This is the turning drum of a stir-fry cooker. A coil outside heats it by induction with 5 kW, to 230 °C. Lengths run from the floor's outer face toward the mouth.

- Batch: 3.5 kg, tumbled at up to 45 rpm.
- A hub with a 58 mm flange is welded under the floor. A 10 mm threaded stub comes through the centre.
- A toothed blade, 3 mm thick, is welded inside along the floor, corner and wall. It lifts the food.
- A fixed shield around the drum has an inside radius of 181 mm; at least 3 mm must stay free.
- Two rollers carry the drum's outside between 232 and 241 mm. Their hubs stand out to 247 mm, at radii from 194 to 214 mm.
- The mouth may reach a radius of 215 mm and a length of 265 mm. It should keep drips out of the gap to the shield.
- Food contact, easy rinsing.
- 1,200 a year.

Induction needs a magnetic wall, so the pot is ferritic stainless steel 430. It is spun from a disc: the shape is round throughout, and spinning needs only a mandrel where deep drawing needs a press tool. A PTFE coat of 35 µm keeps food from sticking. It goes on after the hub and the blade are welded, since welding would burn it and give off toxic fumes.

The bore is 350 mm with a 2 mm wall, which leaves 4 mm to the shield. Inside, the pot is 252 mm deep. A 30 mm corner radius lets food roll off the floor and leaves nowhere for it to lodge. The centre hole is 10.5 mm.

At the mouth the wall turns outward into a rim of 416 mm diameter, which covers the gap to the shield. The rim leans 12° forward. Turned out square from the same bend, its back would lie at 246.5 mm and touch the rollers' hubs at 247. With the lean it clears them by about 2 mm.

The part in FreeCAD (millimetres):

```python
"""Pot. z = 0 is the floor's inside face, so lengths from its outer face are 2 mm more than z. POT_FLOOR and RIM_AT are measured from the cooker's tilt axis."""

import math

import FreeCAD as App
import Part
from FreeCAD import Vector

POT_R, POT_T, RIM_R, RIM_AT, RIM_FLARE = 175, 2, 208, 262, 12
POT_FLOOR, POT_CORNER, RIM_BEND, POT_HOLE = 8, 30, 8, 10.5
POT_DEPTH = RIM_AT - POT_FLOOR - POT_T


def polar(center, length, angle):
    """The point in the XZ plane at length and angle (degrees from +x towards +z) from center."""
    a = math.radians(angle)
    return center + Vector(length * math.cos(a), 0, length * math.sin(a))


def pot_line(out):
    """The pot's inside, or a face that lies out further out: floor, corner, wall, bend and rim."""
    flare, knee = math.radians(RIM_FLARE), POT_R + RIM_BEND
    rim = (RIM_R - knee + RIM_BEND * math.sin(flare)) / math.cos(flare)
    top = POT_DEPTH - rim * math.sin(flare) - RIM_BEND * math.cos(flare)

    corner = Vector(POT_R - POT_CORNER, 0, POT_CORNER)
    bend = Vector(knee, 0, top)
    floor_start = Vector(POT_HOLE / 2, 0, -out)
    floor_end = Vector(POT_R - POT_CORNER, 0, -out)
    wall_start = Vector(POT_R + out, 0, POT_CORNER)
    wall_end = Vector(POT_R + out, 0, top)
    rim_start = polar(bend, RIM_BEND - out, 90 + RIM_FLARE)
    rim_end = polar(rim_start, rim, RIM_FLARE)

    corner_mid = polar(corner, POT_CORNER + out, -45)
    bend_mid = polar(bend, RIM_BEND - out, 180 + (RIM_FLARE - 90) / 2)
    edges = [
        Part.LineSegment(floor_start, floor_end).toShape(),
        Part.Arc(floor_end, corner_mid, wall_start).toShape(),
        Part.LineSegment(wall_start, wall_end).toShape(),
        Part.Arc(wall_end, bend_mid, rim_start).toShape(),
        Part.LineSegment(rim_start, rim_end).toShape(),
    ]
    return edges, floor_start, rim_end


inside, inside_start, inside_end = pot_line(0)
outside, outside_start, outside_end = pot_line(POT_T)
rim_edge = Part.LineSegment(inside_end, outside_end).toShape()
hole_edge = Part.LineSegment(outside_start, inside_start).toShape()
profile = Part.Face(Part.Wire(inside + [rim_edge] + outside[::-1] + [hole_edge]))
pot = profile.revolve(Vector(0, 0, 0), Vector(0, 0, 1), 360)

result = pot
Part.show(result)
```
